We need the intermediate shaft of a two-stage spur gearbox that drives a welding robot's arm joints. Measure along the shaft from the outer face of the first bearing.

- Bearings: two tapered roller bearings, 20 mm bore, at 0 to 15 and 72 to 87 mm.
- Output wheel: 108 teeth, module 2, profile shift -0.4, at 17 to 52 mm, on 120 mm centres. The ratio is 9 to 1.
- Input wheel: its hub has a 19.97 mm bore with a 6 mm keyway and fills 53 to 72 mm, up to the second bearing.

The worst load comes when the motor brake holds: 1,070 N m at the output wheel, so 119 N m here. The shaft turns at up to 180 rpm in oil, and the load reverses. We can hob teeth but not grind their flanks. Quantity: 3,000 a year.

A ratio of 9 to 1 against 108 teeth gives 12 teeth. So few would be undercut at standard proportions, so I shift the profile by +0.4, which the wheel's -0.4 matches on the same centres.

The pinion is cut in one with the shaft. Its root circle is 20.6 mm, just over the 20 mm journals, so the hob can run out freely at both ends. The wheel's 1,070 / 0.108 = 9.9 kN bends the shaft with 9.9 × 27 × 45 / 72 = 167 N m, about 195 MPa on the root circle.

The teeth run from 15 to 53 mm and cover the wheel's full width. Their end face is the shoulder for the input wheel, which is pressed on over an 18 mm key. 

It is turned from 16MnCr5 bar, hobbed and case-hardened, because each pinion tooth meets nine times as often as a wheel tooth. Only the journals are ground, to 20.01 mm for a press fit.

CAD program (build123d, mm):

```python
"""Pinion shaft, along z. The first bearing's outer face, from which the brief measures, lies at z = 91."""

import math
from collections import namedtuple
from build123d import *

PLAN = Plane.XY
END = Plane.YZ
LEAD_IN = 0.5                 # chamfer at the mouth of each seat
PITCH = {3: 0.5, 4: 0.7, 5: 0.8, 6: 1, 8: 1.25, 10: 1.5, 12: 1.5, 16: 2}      # M12 is a fine thread
CLEAR = {3: 3.4, 4: 4.5, 5: 5.5, 6: 6.6, 8: 9, 10: 11, 12: 13, 16: 18}


def polar(radius, angle, about=(0, 0)):
    return about[0] + radius * math.cos(math.radians(angle)), about[1] + radius * math.sin(math.radians(angle))


def grid(x, y, about=(0, 0)):
    return [(about[0] + i * x, about[1] + j * y) for i, j in ((1, 1), (-1, 1), (-1, -1), (1, -1))]


def discs(spots, radius):
    """An outline is the band round some discs (x, y, radius)."""
    return [(x, y, radius) for x, y in spots]


def grown(outline, by):
    return [(x, y, r + by) for x, y, r in outline]


def bearing_of(a, b):
    return math.degrees(math.atan2(b[1] - a[1], b[0] - a[0]))


Spur = namedtuple("Spur", "module teeth shift z0 z1 backlash")
BACKLASH = 0.04
BEVEL_BACKLASH = 0.035
SHAFT_TEETH = Spur(2, 12, 0.4, 106, 144, BACKLASH)
MIDDLE_BEARINGS = (91, 163)


def band(outline):
    """The wire round an outline's discs: arcs and their common tangents."""
    def reach(disc, a):
        return disc[0] * math.cos(a) + disc[1] * math.sin(a) + disc[2]
    round_trip = [max(outline, key=lambda disc: reach(disc, math.radians(a / 2 + 0.1))) for a in range(720)]
    used = [disc for disc, before in zip(round_trip, round_trip[-1:] + round_trip) if disc != before]
    if not used:
        x, y, r = round_trip[0]
        return Wire([Edge.make_circle(r, Plane((x, y, 0), (1, 0, 0), (0, 0, 1)))])
    pairs = list(zip(used, used[1:] + used[:1]))
    normals = [bearing_of(a, b) - math.degrees(math.acos((a[2] - b[2]) / math.dist(a[:2], b[:2]))) for a, b in pairs]
    edges = []
    for (a, b), start, end in zip(pairs, normals[-1:] + normals, normals):
        middle = start + (end - start) % 360 / 2
        edges.append(Edge.make_three_point_arc(*(polar(a[2], angle, a) for angle in (start, middle, end))))
        edges.append(Edge.make_line(polar(a[2], end, a), polar(b[2], end, b)))
    return Wire(edges)


def prism(plane, outline, z0, z1):
    wire = band(outline) if len(outline[0]) == 3 else Wire.make_polygon(outline)
    return plane.location * Solid.extrude(Face(Pos(0, 0, z0) * wire), (0, 0, z1 - z0))


def spun(points, plane=PLAN, at=(0, 0)):
    """A half section of (radius, height) points, revolved."""
    return plane.location * Pos(*at) * Solid.revolve(Face(Wire.make_polygon([(r, 0, z) for r, z in points])), 360, Axis.Z)


def stepped(outside, inside=None, edge=0.4):
    """Half section of a turned piece. Each side runs height, diameter, height, ... upward; outer corners are chamfered."""
    def walk(side):
        return [(d / 2, z) for k, d in enumerate(side[1::2]) for z in (side[2 * k], side[2 * k + 2])]
    points = [Vector(p) for p in walk(outside) + walk(inside or (outside[0], 0, outside[-1]))[::-1]]
    section = []
    for a, b, c in zip(points[-1:] + points, points, points[1:] + points[:1]):
        if edge and b.X > 0 and (b - a).cross(c - b).Z > 0 and min((b - a).length, (c - b).length) > 2 * edge:
            section += [b + (a - b).normalized() * edge, b + (c - b).normalized() * edge]
        else:
            section.append(b)
    return [(p.X, p.Y) for p in section]


Cut = namedtuple("Cut", "kind plane spots d z0 z1")


def journal(d):
    """A bearing's seat on its shaft: the middle of m5, or of k5 at 80 mm."""
    return d + (0.01 if d < 50 or d == 80 else 0.02)


def pocket(plane, outline, z0, z1):
    return Cut("pocket", plane, outline, 0, z0, z1)


def cutters(cut):
    if cut.kind in ("pocket", "face"):
        return [prism(cut.plane, cut.spots, cut.z0, cut.z1)]
    if cut.kind in ("rim", "gland"):      # a strip of width d inside the outline
        return [prism(cut.plane, cut.spots, cut.z0, cut.z1).cut(prism(cut.plane, grown(cut.spots, -cut.d), cut.z0, cut.z1))]
    if cut.kind == "line":
        return [prism(cut.plane, discs(ends, cut.d / 2), cut.z0, cut.z1) for ends in zip(cut.spots[::2], cut.spots[1::2])]
    if cut.kind == "arc":
        rim = Wire([Edge.make_three_point_arc(*cut.spots)]).offset_2d(cut.d / 2)
        return [cut.plane.location * Solid.extrude(Face(Pos(0, 0, cut.z0) * rim), (0, 0, cut.z1 - cut.z0))]
    r, depth, way = cut.d / 2, abs(cut.z1 - cut.z0), math.copysign(1, cut.z1 - cut.z0)
    if cut.kind == "tap":
        core = r - PITCH[cut.d] / 2
        wall = [(r, 0), (r, depth), (core, depth), (core, depth + 2 * PITCH[cut.d])]
    elif cut.kind == "sink":
        head, shank = 1.14 * cut.d, CLEAR[cut.d] / 2
        wall = [(head, 0), (shank, head - shank), (shank, depth)]
    elif cut.kind == "ream":
        wall = [(r, 0), (r, depth), (r - 0.1, depth), (r - 0.1, depth + 1)]
    elif cut.kind == "seat":
        wall = [(r + LEAD_IN, 0), (r, LEAD_IN), (r, depth)]
    else:
        wall = [(r, 0), (r, depth)]
    point = 0 if cut.kind in ("recess", "seat", "groove") else wall[-1][0] * math.tan(math.radians(20))
    section = [(x, cut.z0 + way * z) for x, z in [(0, 0), *wall, (0, wall[-1][1] + point)]]
    return [spun(section, cut.plane, at) for at in cut.spots]


def remove(*solids):
    add(list(solids), mode=Mode.SUBTRACT)


def machine(cuts):
    if cuts:
        remove(*(cutter for cut in cuts for cutter in cutters(cut)))


Key = namedtuple("Key", "w h length sunk form", defaults="A")      # form A has round ends; form B has square ones, and bears all along
KEYS = {"Key 3x8": Key(3, 3, 8, 1.8), "Key 3x12": Key(3, 3, 12, 1.8, "B"), "Key 5x25": Key(5, 5, 25, 3, "B"), "Key 5x50": Key(5, 5, 50, 3, "B"),
        "Key 6x18": Key(6, 6, 18, 3.5), "Key 8x14": Key(8, 5, 14, 3)}


def keyseat(name, d, z):
    key = KEYS[name]
    run = (key.length - key.w * (key.form == "A")) / 2
    return pocket(END, discs([(0, z - run), (0, z + run)], key.w / 2), d / 2 + 0.5, d / 2 - key.sunk)


def tip_d(gear):
    return gear.module * (gear.teeth + 2 + 2 * gear.shift)


def half_tooth(radius, teeth, shift, backlash):
    """Half the angle of a 20 degree involute tooth of module 1 at a radius."""
    alpha = math.radians(20)
    roll = math.acos(min(1, teeth / 2 * math.cos(alpha) / radius))
    thick = math.pi / 2 + 2 * shift * math.tan(alpha) - backlash
    return math.degrees(thick / teeth + math.tan(alpha) - alpha - math.tan(roll) + roll)


def spur_flank(gear, k, side):
    """One flank of a tooth: its root, and the foot, middle and tip of its curve. Tooth 0 stands on +x."""
    root, tip = gear.teeth / 2 + gear.shift - 1.25, gear.teeth / 2 + gear.shift + 1.05
    foot = max(root, gear.teeth / 2 * math.cos(math.radians(20)))
    return [polar(r * gear.module, 360 * k / gear.teeth + side * half_tooth(r, gear.teeth, gear.shift, gear.backlash / gear.module)) for r in (root, foot, (foot + tip) / 2, tip)]


def spur_gaps(gear):
    """All that the hob takes away."""
    edges = []
    for k in range(gear.teeth):
        up, down = spur_flank(gear, k, -1), spur_flank(gear, k, 1)
        edges += [Edge.make_three_point_arc(*up[1:]), Edge.make_line(up[3], down[3]), Edge.make_three_point_arc(*down[:0:-1])]
        corners = [down[1], down[0], *spur_flank(gear, k + 1, -1)[:2]]
        edges += [Edge.make_line(a, b) for a, b in zip(corners, corners[1:]) if a != b]
    waste = Face(band([(0, 0, tip_d(gear) / 2 + 2 * gear.module)]), [Wire(edges)])
    return [Pos(0, 0, gear.z0) * Solid.extrude(waste, (0, 0, gear.z1 - gear.z0))]


def cone_of(gear):
    """Pitch angle and cone distance of a bevel gear. Its apex is the origin; the teeth are stub teeth."""
    return math.degrees(math.atan2(gear.teeth, gear.mate)), gear.module * math.hypot(gear.teeth, gear.mate) / 2


def on_cone(gear, modules, toe=False):
    """(radius, height) of a point so many modules over the pitch cone, at the heel or the toe."""
    angle, length = cone_of(gear)
    z, r = polar(modules * gear.module, angle + 90, polar(length, angle))
    scale = 1 - gear.width / length if toe else 1
    return r * scale, z * scale


def bevel_flank(gear, steps):
    """One flank of the gap that lies on +x, at the heel: the root, and points along the involute up to the tip."""
    teeth = gear.teeth / math.cos(math.radians(cone_of(gear)[0]))
    foot, flank = max(-0.9, teeth / 2 * (math.cos(math.radians(20)) - 1)), []
    for height in (-1.05, *(foot + (0.95 - foot) * (k / steps) ** 1.5 for k in range(steps + 1))):
        up, across = polar(teeth / 2 + height, 180 / teeth - half_tooth(teeth / 2 + height, teeth, 0, BEVEL_BACKLASH / gear.module))
        r, z = on_cone(gear, up - teeth / 2)
        flank.append(Vector(r, across * gear.module, z))
    return flank


def gap_start(gear):
    """Where a gap begins, as a share of the cone distance; on a steep cone it runs out through the front face."""
    angle, length = cone_of(gear)
    return 0.95 - gear.width / length if angle > 60 else 0.98 * on_cone(gear, 0.8, toe=True)[1] / on_cone(gear, -1.05)[1]


def bevel_gaps(gear):
    def section(scale):
        r, z = on_cone(gear, 1.3)
        left = [p * scale for p in bevel_flank(gear, 6)]
        right, peak = [Vector(p.X, -p.Y, p.Z) for p in left], Vector(r, 0, z) * scale
        lines = [left[:2], right[:2], (left[0], right[0]), (left[-1], peak), (right[-1], peak)]
        return Wire([Edge.make_spline(left[1:]), Edge.make_spline(right[1:]), *(Edge.make_line(*ends) for ends in lines)])
    gap = Solid.make_loft([section(gap_start(gear)), section(1.02)], ruled=True)
    return [Rot(0, 0, 360 * k / gear.teeth) * gap for k in range(gear.teeth)]


PINION_SHAFT = stepped((MIDDLE_BEARINGS[0] + 0.5, journal(20), SHAFT_TEETH.z0, tip_d(SHAFT_TEETH), SHAFT_TEETH.z1, journal(20), MIDDLE_BEARINGS[1] + 14.5))
MIDDLE_KEY_AT = 153.7
PINION_SHAFT_CUTS = [keyseat("Key 6x18", 20, MIDDLE_KEY_AT)]
section = PINION_SHAFT
cuts = PINION_SHAFT_CUTS
teeth = SHAFT_TEETH
keyway = None

with BuildPart() as part:
    with BuildSketch(Plane.XZ):
        Polygon(*section, align=None)
    revolve(axis=Axis.Z)
    machine(cuts)
    if keyway:
        remove(prism(PLAN, grid(keyway.to / 2, keyway.w / 2, (keyway.to / 2, 0)), keyway.z0, keyway.z1))
    if teeth:
        remove(*(spur_gaps(teeth) if isinstance(teeth, Spur) else bevel_gaps(teeth)))

result = part.part
```
